To pack a spraying drone, the crew swings each end of its boom aft by 180°, by hand. Each fold has two halves, and this part is one half. Its tube, 20 mm outside with a 1 mm wall, lies along +x from the fold at x = 0; the partner's tube lies along −x. The halves turn on an upright M5 bolt at (0, 18.5), and a 5 mm pull pin at (0, −18.5) locks them straight. Bolt and pin both grip 25 mm, centred on the tube's axis. The same pin should lock the boom when folded. The tube must neither turn nor pull out, on an M4 × 35 cross bolt and an M3 × 14 screw. The outboard end weighs 0.25 kg, centred 0.3 m out, and sees 3 g, in spray and grit. Yearly need: 600.

Both halves can be one shape if each has lugs of half height: turned over, one laps the other. So I mill a single part from 6061 and anodise it.

The body is 25 mm square and 40 mm long, which suits the 25 mm grip. The tube sits 32 mm deep in a 20.05 mm bore. A 2 mm slit and an ear with the M3 screw pinch out the play, and the M4 bolt, 22.5 mm from the fold, stops turning and pulling out.

At 3 g the end puts 0.25 × 9.81 × 3 × 0.3 = 2.2 N m on the fold. Bolt and pin share it over half-laps about 12.5 mm apart, or some 90 N each.

Beside the bolt, a further 5 mm hole at x = 9.5 comes into line with the partner's when the boom is folded, and takes the same pin. The heel's corner stops the swing at 180°. The two bodies then lie 12 mm apart, with their M4 bolts in line. So both bolts go in with the head on the hinge bolt's side: a head stands out 2.2 mm, but the end with the nut 10 mm, and that would stop the swing early.

The model, in FreeCAD:

```python
"""Boom knuckle. Half of a fold: two of them lap, one turned over."""

import math
import FreeCAD as App
import Part
from FreeCAD import Vector

BOND = 0.1                                   # gap between the two half-laps
BOOM_D = 20
KNUCKLE_AF, KNUCKLE_LENGTH, KNUCKLE_FLANGE, KNUCKLE_FLOOR, KNUCKLE_CHAMFER = 25, 40, 18.5, 8, 5
LUG_Y, LUG_R, FOLD_PIN_D, CROSS_BOLT_X, RELIEF_R = 18.5, 5.5, 5, 22.5, 3.2
STOW_X = 9.5                                 # these holes meet when the tip is folded, and take the same pin
PINCH_AT, PINCH_W, PINCH_EAR, SLIT = (36, 16), 9.2, (8, 19.5), (2, 14)
LEAD_IN = 0.5

CROSS_HOLE_D = 4.2


def tube_bore(d, start, end):
    """The room for a tube along x, with a lead-in at each open end."""
    r = d / 2
    along = Vector(1, 0, 0)
    bore = Part.makeCylinder(r, end - LEAD_IN - start, Vector(start, 0, 0), along)
    mouth = Part.makeCone(r, r + LEAD_IN, LEAD_IN, Vector(end - LEAD_IN, 0, 0), along)
    return bore.fuse(mouth)


KNUCKLE_BORE = BOOM_D + 0.05


def knuckle_blank():
    """Body, lugs and ear. x = 0 is the fold, the tube enters from +x."""
    half, heel = KNUCKLE_AF / 2, KNUCKLE_FLANGE - 4

    def at(x, y):
        return Vector(x, y, -half)

    # the heel's corner stops the fold at 180 degrees
    rim = Part.makePolygon([
        at(0, LUG_Y + LUG_R),
        at(heel - 2, 2 * LUG_Y - half),
        at(heel, 2 * LUG_Y - half - 2),
        at(heel, half + RELIEF_R),
    ])
    bend = RELIEF_R * (1 - math.sqrt(0.5))
    relief = Part.Arc(at(heel, half + RELIEF_R), at(heel + bend, half + bend), at(heel + RELIEF_R, half)).toShape()
    root = Part.makePolygon([
        at(heel + RELIEF_R, half),
        at(KNUCKLE_FLANGE, half),
        at(KNUCKLE_FLANGE, 0),
        at(0, 0),
        at(0, LUG_Y - LUG_R),
    ])
    nose = Part.Arc(at(0, LUG_Y - LUG_R), at(-LUG_R, LUG_Y), at(0, LUG_Y + LUG_R)).toShape()
    plan = Part.Wire(rim.Edges + [relief] + root.Edges + [nose])
    lug = Part.Face(plan).extrude(Vector(0, 0, half - BOND / 2))
    for x in (0, STOW_X):
        lug = lug.cut(Part.makeCylinder(FOLD_PIN_D / 2, KNUCKLE_AF, Vector(x, LUG_Y, -KNUCKLE_AF)))

    flange = Part.makeBox(KNUCKLE_FLANGE, KNUCKLE_AF, KNUCKLE_AF, Vector(0, -half, -half))
    length = KNUCKLE_LENGTH - KNUCKLE_FLANGE
    barrel = Part.makeBox(length, KNUCKLE_AF, KNUCKLE_AF, Vector(KNUCKLE_FLANGE, -half, -half))
    barrel = barrel.makeChamfer(KNUCKLE_CHAMFER, [e for e in barrel.Edges if abs(e.Length - length) < 1e-6])
    ear = Part.makeBox(PINCH_EAR[0], PINCH_W, PINCH_EAR[1], Vector(PINCH_AT[0] - PINCH_EAR[0] / 2, -PINCH_W / 2, 0))

    other_lug = lug.mirror(Vector(0, 0, 0), Vector(0, 1, 0))
    blank = flange.multiFuse([barrel, ear, lug, other_lug]).removeSplitter()
    for y in (-(half - 2.1), half - 2.1):
        blank = blank.cut(Part.makeCylinder(RELIEF_R, KNUCKLE_AF, Vector(0, y, -half)))
    return blank


knuckle = knuckle_blank()
knuckle = knuckle.cut(tube_bore(KNUCKLE_BORE, KNUCKLE_FLOOR, KNUCKLE_LENGTH))

slit_end = KNUCKLE_LENGTH - SLIT[1] + SLIT[0] / 2
slit = Part.makeBox(SLIT[1], SLIT[0], PINCH_EAR[1], Vector(slit_end, -SLIT[0] / 2, 0))
slit = slit.fuse(Part.makeCylinder(SLIT[0] / 2, PINCH_EAR[1], Vector(slit_end, 0, 0)))
knuckle = knuckle.cut(slit)

for x, z, d in ((CROSS_BOLT_X, 0, CROSS_HOLE_D), (*PINCH_AT, 3.2)):
    knuckle = knuckle.cut(Part.makeCylinder(d / 2, KNUCKLE_AF, Vector(x, -KNUCKLE_AF / 2, z), Vector(0, 1, 0)))

result = knuckle.removeSplitter()
Part.show(result)
```
